Your part is the lid of a robot's left forearm. The tray beneath it bears all the load; the lid hides a wrist drive and a cable, and must not snag a wide sleeve.

Use the centre of the elbow's output face as origin, with x toward the hand, y down when the forearm is level, and z away from the elbow drive.
- Tray edge: z = 18 up to x = 40, 15 at x = 64, then down to -16 from x = 113. Its width runs from y = -28 to 30 near the elbow, from -26 to 42 at x = 40, from -24 to 46 at x = 64 and from -24 to 44 at the wrist. The elbow end is round and starts at x = -28.
- Threads M2.5 in the tray, at z = 18: (-19.5, ±10), (28, -19.5), (28, 24).
- Wrist drive: 58 mm across, axis at y = 10, z = -29, from x = 65.5 on.
- Tray's flange, which holds that drive: a disc 63 mm across on the same axis, from x = 117 to 121. It stands above the tray's edge, inside the lid.
- Cable: up to about z = 15 near the elbow.
- The hand turns beyond x = 122.

Quantity: 5,000 a year.

The arm has to lift its own weight at every gesture, so an unloaded lid should be light: PC-ABS, 2 mm thick, injection-moulded.

Its top follows what lies beneath. Over the elbow it stands at z = 24, which clears the cable by 7 mm. Toward the wrist it falls to z = 5. The drive's top there is at -29 + 29 = 0, so 3 mm remain inside. The tray's flange reaches -29 + 31.5 = 2.5 and leaves only 0.5 mm, so the lid can go no lower. A level top would be simpler, but it would make the wrist 19 mm thicker under the sleeve.

The lid's edge follows the tray's, down to z = -16, and the mould parts along the same sloping line. It ends at x = 121, 1 mm before the turning hand.

All four screws sit at the elbow half, where the tray has its threads. Each boss has 2 mm of plastic under the head, and the heads lie in recesses, so the sleeve slides over them. The wrist end is cut square, and a sharp outer edge there would catch the sleeve, so that edge has a radius of 1 mm. This takes half of the 2 mm wall's end and leaves the inside as it is. The tray's designer is asked for the same radius on the tray's end, or a sharp corner would stand out at each seam.

The part in CadQuery (millimetres):

```python
"""Left forearm cover."""

import math
import cadquery as cq

DRAFT = 1.5
LEAN = math.tan(math.radians(DRAFT))
CLEAR = {2: 2.4, 2.5: 2.9, 3: 3.4, 4: 4.5, 5: 5.5, 6: 6.6}
JOINT_GAP = 1
FLANGE_DRAFT = 0.6
ARM_FACE = 29
WRIST_FACE = 122
WRIST_EDGE = 1  # radius of the cover's outer edge at the wrist, so that the sleeve slides over it
SKIN = 2
NOSE = 28
RIM = 18
SCREW = 2.5
ROWS = [(-28, -28, 28, -40, 24, 4, 18), (6, -28, 30, -48, 24, 4, 18), (40, -26, 42, -62, 24, 4, 18),
        (64, -24, 46, -64, 22, 3.5, 15), (113, -24, 44, -63, 5, 2.1, -16), (126, -24, 44, -63, 5, 2.1, -16)]
BOSSES = [(-19.5, -10), (-19.5, 10), (28, -19.5), (28, 24)]


def loft_section(x, y0, y1, z0, z1, n, mid, slope):
    """The outline across X at x, above mid: y0 to y1 wide at height mid, up to z1 high. n: 2 an ellipse, 3 full, 6 nearly square. It leans in from mid by slope, the draft."""
    y, half, high = (y0 + y1) / 2, (y1 - y0) / 2, z1 - mid
    lean = min(slope * high, 0.6 * half)
    turns = [k * math.pi / 400 for k in range(401)]
    rise = [abs(math.sin(t)) ** (2 / n) if 0 < k < 400 else 0 for k, t in enumerate(turns)]
    fine = [cq.Vector(x, y + (half - lean * r) * math.copysign(abs(math.cos(t)) ** (2 / n), math.cos(t)), mid + high * r) for t, r in zip(turns, rise)]
    run = [0]
    for a, b in zip(fine, fine[1:]):
        run.append(run[-1] + (b - a).Length)
    points = [fine[0]]
    for k in range(1, 12):
        s = run[-1] * k / 12
        i = sum(length <= s for length in run) - 1
        points.append(fine[i] + (fine[i + 1] - fine[i]) * ((s - run[i]) / (run[i + 1] - run[i])))
    points.append(fine[-1])
    ways = [cq.Vector(0, -lean, way * high).normalized() * (run[-1] / 12) for way in (1, -1)]
    arch = cq.Edge.makeSpline(points, tangents=ways, parameters=list(range(13)), scale=False)
    return cq.Wire.assembleEdges([arch, cq.Edge.makeLine(cq.Vector(x, y0, mid), cq.Vector(x, y1, mid))])


def rounded(s, depth):
    """Rows that close the end s over depth with a dome."""
    x, y0, y1, z0, z1, n, mid = s
    y, out = (y0 + y1) / 2, []
    for f in (0.12, 0.2, 0.3, 0.4, 0.5, 0.6, 0.7, 0.8, 0.87, 0.93, 0.97, 0.99, 1):
        out.append((x + depth * (1 - math.sqrt(1 - f * f)), y + (y0 - y) * f, y + (y1 - y) * f, mid + (z0 - mid) * f, mid + (z1 - mid) * f, n, mid))
    return out


def even(rows):
    """Rows at even steps, on curves that pass through the given ones and never overshoot them: a loft through uneven sections bulges."""
    steps = [math.hypot(b[0] - a[0], max(abs(v - u) for u, v in zip(a[1:5], b[1:5]))) for a, b in zip(rows, rows[1:])]
    rates = [[(v - u) / h for u, v in zip(a, b)] for a, b, h in zip(rows, rows[1:], steps)]
    slopes = [rates[0], *([2 * p * q / (p + q) if p * q > 0 else 0 for p, q in zip(a, b)] for a, b in zip(rates, rates[1:])), rates[-1]]
    out, count = [], min(max(round(sum(steps) / 15), 20), 40)
    for i in range(count):
        s, k = i * sum(steps) / (count - 1), 0
        while k < len(steps) - 1 and s > steps[k]:
            s, k = s - steps[k], k + 1
        t, h = s / steps[k], steps[k]
        out.append([(1 + 2 * t) * (1 - t) ** 2 * a + t * (1 - t) ** 2 * h * p + t * t * (3 - 2 * t) * b + t * t * (t - 1) * h * q
                    for a, b, p, q in zip(rows[k], rows[k + 1], slopes[k], slopes[k + 1])])
    return out


def laid(rows, wall, nose):
    if wall:
        slope = lambda k, i: (rows[min(k + 1, len(rows) - 1)][i] - rows[max(k - 1, 0)][i]) / (rows[min(k + 1, len(rows) - 1)][0] - rows[max(k - 1, 0)][0])
        rows = [(r[0], *(r[i] + wall * math.hypot(1, slope(k, i)) * (1 if i % 2 else -1) for i in range(1, 5)), *r[5:]) for k, r in enumerate(rows)]
    first = (rows[0][0] + wall, *rows[0][1:])
    last = (rows[-1][0] + bool(wall), *rows[-1][1:])
    return even([*rounded(first, nose - wall), *rows[1:-1], last])


def body(rows, nose, wall=0):
    """The upper half of a smooth solid along X through rows (x, y0, y1, z0, z1, n, mid), closed by a dome of depth nose at the first x.
    With wall: the room inside, which runs past the open end and reaches 1 below mid, so that a half shell is the one less the other."""
    rows = [(*r[:6], r[6] - bool(wall)) for r in laid(rows, wall, nose)]
    near = [(rows[max(k - 1, 0)], rows[min(k + 1, len(rows) - 1)]) for k in range(len(rows))]
    steep = [min(math.hypot(1, max(abs(b[1] - a[1]), abs(b[2] - a[2])) / (b[0] - a[0])), 4) for a, b in near]
    return cq.Workplane(obj=cq.Solid.makeLoft([loft_section(*r, LEAN * s) for r, s in zip(rows, steep)]))


def peg(x, y, d, z0, z1, lean=LEAN):
    """A round boss or core pin: d across at its tip z0, widening with draft to z1."""
    return cq.Solid.makeCone(d / 2, d / 2 + lean * (z1 - z0), z1 - z0, cq.Vector(x, y, z0))


def past_face(x, z):
    """All that lies past the wrist's face, which has draft upward from the parting at z."""
    slope = math.tan(math.radians(FLANGE_DRAFT))
    points = [(x, z), (x - slope * 150, z + 150), (x + 400, z + 150), (x + 400, z)]
    return cq.Workplane("XZ").polyline(points).close().extrude(200, both=True)


def make_left_forearm_cover():
    end = past_face(WRIST_FACE - JOINT_GAP, -ARM_FACE)
    outer = body(ROWS, NOSE).cut(end)
    room = body(ROWS, NOSE, SKIN).cut(end)
    for x, y in BOSSES:
        # The recess for a screw's head, with the hole for its shank
        outer = outer.cut(peg(x, y, 2 * SCREW + 0.5, RIM + 2, 40))
        outer = outer.cut(peg(x, y, CLEAR[SCREW], RIM - 1, RIM + 2, 0.7 * LEAN))
        room = room.cut(peg(x, y, 8.5, RIM - 2, 40))
    cover = outer.cut(room, clean=False)
    wrist_edges = cover.faces(">X").edges().vals()
    return cover.newObject([max(wrist_edges, key=lambda e: e.Length())]).fillet(WRIST_EDGE)  # the outer edge is the longest


result = make_left_forearm_cover()
```
